- Two of these keep a 0.4 mm line on the bare outer ring of a ball bearing, one from each side.
- Datum: the bearing's side face and axis.
- Bearing: 608, 22 mm outside, 7 wide, with 0.3 mm chamfers. The outer ring turns and the inner ring stands still. The shields begin inside 19.2 mm diameter.
- A nut or bolt head, 13 mm across flats and 15 over corners, clamps the inner ring on each side. The piece must pass over it after it is tightened.
- On one side a fixed washer, 16 mm across, lies 4 mm from the datum face.
- The line stays within 1.7 mm of the bearing's middle plane and bears on steel only. The flange sees just a light sideways touch.
- Room temperature, 40 a year.

With hardly any load and no heat, printed PETG is enough. It is printed on its outer face, with the bearing's seat upward and no support.

A cheek 2.4 mm thick lies against the outer ring and leaves 1.6 mm to the fixed washer. Its 18 mm bore clears the 15 mm corners of nut and bolt head by 1.5 mm all round, so the flange can go on once these are tight.

The seat is 22.3 mm across and reaches 1.2 mm over the ring, where it is glued. The 0.15 mm gap allows for scatter in printing and is too narrow for a 0.4 mm line to enter. Two flanges leave 4.6 mm of bare steel as the tread, enough for a line that wanders 1.7 mm either way.

The rim is 28 mm across, 3 mm above the tread. From there the inner side slopes down to a 25 mm lip, which guides a stray line back.

The model, in FreeCAD:

```python
"""Idler flange. One of two cheeks that sit on the edges of the bearing's outer ring and keep the line on it.

The outer face lies on z = 0; the bearing's side face, the datum, lies on z = 2.4, with the bearing toward +Z.
"""

import FreeCAD as App
import Part
from FreeCAD import Vector

LEAD_IN = 0.4
IDLER_BEARING = (8, 22, 7)
IDLER_D = 28
IDLER_BORE = 18
IDLER_RIM = 1.2
IDLER_CHEEK = 2.4
IDLER_SEAT = 1.2  # glued on the outer ring, which itself carries the line
IDLER_LIP_D = 25
GLUE_PLAY = 0.3  # as much as a printed seat scatters; the gap is narrower than the line, and epoxy fills it

rim, bore, seat = IDLER_D / 2, IDLER_BORE / 2, (IDLER_BEARING[1] + GLUE_PLAY) / 2
top = IDLER_CHEEK + IDLER_SEAT
points = [(bore, 0), (rim - LEAD_IN, 0), (rim, LEAD_IN), (rim, IDLER_RIM), (IDLER_LIP_D / 2, top),
          (seat, top), (seat, IDLER_CHEEK), (bore, IDLER_CHEEK), (bore, 0)]
profile = Part.Face(Part.makePolygon([Vector(x, 0, z) for x, z in points]))
flange = profile.revolve(Vector(0, 0, 0), Vector(0, 0, 1), 360)

result = flange
Part.show(result)
```
